Beside each of the two measuring wheels, a floor profiling robot needs a mounting point for a side sensor that may be added later. It stands on a flat, vertical rear face, with its axis level with the wheel axis and at least 18 mm in from the end of that face. One face has an M5 thread through 8 mm of plate, the other an M5 thread 8.5 mm deep. A cable socket 67 mm further inboard stands out 4 mm, and whatever is mounted later should clear it easily. Until then the point carries nothing but knocks. The robot works indoors; 50 of these are needed a year.

The sensor's fitting doesn't exist yet, so I keep the mounting point plain and replaceable: a turned cylinder held by one screw. It is 28 mm in diameter, which leaves at least 4 mm to the end of the face, and 14 mm high, which puts its end 10 mm beyond the socket's flange. The outer edges have a 1 mm chamfer, to lead a fitting on.

303 stainless turns well and stands knocks without a coating. The M5 cap screw sits in a counterbore 5.5 mm deep, so its 5 mm head lies below the end face. That leaves 8.5 mm under the head. A 16 mm screw then reaches 7.5 mm into the wall, which suits both the 8 mm plate and the blind thread.

The part in FreeCAD (millimetres):

```python
"""Boss."""

import FreeCAD as App
import Part
from FreeCAD import Vector

CLEARANCE = 5.5  # ISO 273 medium
COUNTERBORE = 10
SINK = 5.5  # depth of the counterbore

BOSS_D = 28
BOSS_H = 14
EDGE = 1

boss = Part.makeCylinder(BOSS_D / 2, BOSS_H)
rims = [e for e in boss.Edges if isinstance(e.Curve, Part.Circle)]
boss = boss.makeChamfer(EDGE, rims)

boss = boss.cut(Part.makeCylinder(CLEARANCE / 2, BOSS_H))
boss = boss.cut(Part.makeCylinder(COUNTERBORE / 2, SINK, Vector(0, 0, BOSS_H - SINK)))

result = boss
Part.show(result)
```
